A spray wand's trigger valve needs its moving part. From the rear face of the valve's body, the bore is 4.0 in diameter to a depth of 23.7; there it widens through a short lead-in and a 118° drill cone to 8.8, which it reaches at 25.4. Disinfectant at 7 bar enters from the side through a 1.5 hole at 13. It may leave only forward, and only while the trigger pushes; nothing may leak to the rear. The trigger's tip waits 8 behind the rear face and moves 3.6 forward. A coil spring, 7 across, bears on the part's front end at 26 and pushes it back with 10 N shut and 13 N open. Build 200 a year for water with benzalkonium chloride.

A plug that shut against the pressure would add 0.7 × 12.6 = 8.8 N before it even opened. A spool with two equal O-rings, one on each side of the inlet, is balanced while shut, so the spring only has to return it.

The stem is turned from 304 bar in one set-up. Its lands are 3.94 in the 4.0 bore. Grooves 2.25 in diameter, at 4 and 22.5, squeeze 1 mm O-rings by 12%. Between them a 2.6 waist gives the liquid room. Behind the front ring is a 3.5 collar, so liquid passes as soon as that ring has left the bore.

A 7.6 head carries the spring and stops on the drill cone, which saves a separate stop. Open, spring and pressure add up to 22 N; in the 2.25 groove that is 22 / 4 = 5.5 MPa.

The model, in OpenSCAD:

```openscad
// Valve stem.

$fn = 96;

DRILL_ANGLE = 118;
VALVE_BORE = 4;
VALVE_SEAT = 24;
STEM_OUT = 8;
STEM_HEAD = [7.6, 2];
STEM_WAIST = [2.6, 7, 21.2];
STEM_RINGS = [4, 22.5];
STEM_GROOVE = [2.25, 1.3];
STEM_COLLAR = 3.5;  // behind the front O-ring: the liquid passes it as soon as that ring has left the bore

land = VALVE_BORE - 0.06;
waist = STEM_WAIST[0];
start = STEM_WAIST[1];
end = STEM_WAIST[2];
rest = seat_z(STEM_HEAD[0]);  // the head's edge rests on the drill's cone

// A body of revolution about z, from points [diameter, z].
module turned(profile) {
    rotate_extrude()
        polygon([for (p = profile) [p[0] / 2, p[1]]]);
}

function drill_point(diameter) = diameter / 2 / tan(DRILL_ANGLE / 2);

// Where the drill's cone at the valve's seat has this diameter.
function seat_z(diameter) = VALVE_SEAT + drill_point(diameter) - drill_point(VALVE_BORE);

function groove(z, behind = land) = [
    [behind, z - STEM_GROOVE[1] / 2],
    [STEM_GROOVE[0], z - STEM_GROOVE[1] / 2],
    [STEM_GROOVE[0], z + STEM_GROOVE[1] / 2],
    [land, z + STEM_GROOVE[1] / 2]
];

function stem_profile() = [
    [land - 1, -STEM_OUT],
    [land, 0.5 - STEM_OUT],
    each groove(STEM_RINGS[0]),
    [land, start],
    [waist, start],
    [waist, end],
    [STEM_COLLAR, end],
    each groove(STEM_RINGS[1], STEM_COLLAR),
    [land, rest],
    [STEM_HEAD[0], rest],
    [STEM_HEAD[0], VALVE_SEAT + STEM_HEAD[1]]
];

module stem() {
    turned([[0, -STEM_OUT], each stem_profile(), [0, VALVE_SEAT + STEM_HEAD[1]]]);
}

stem();
```
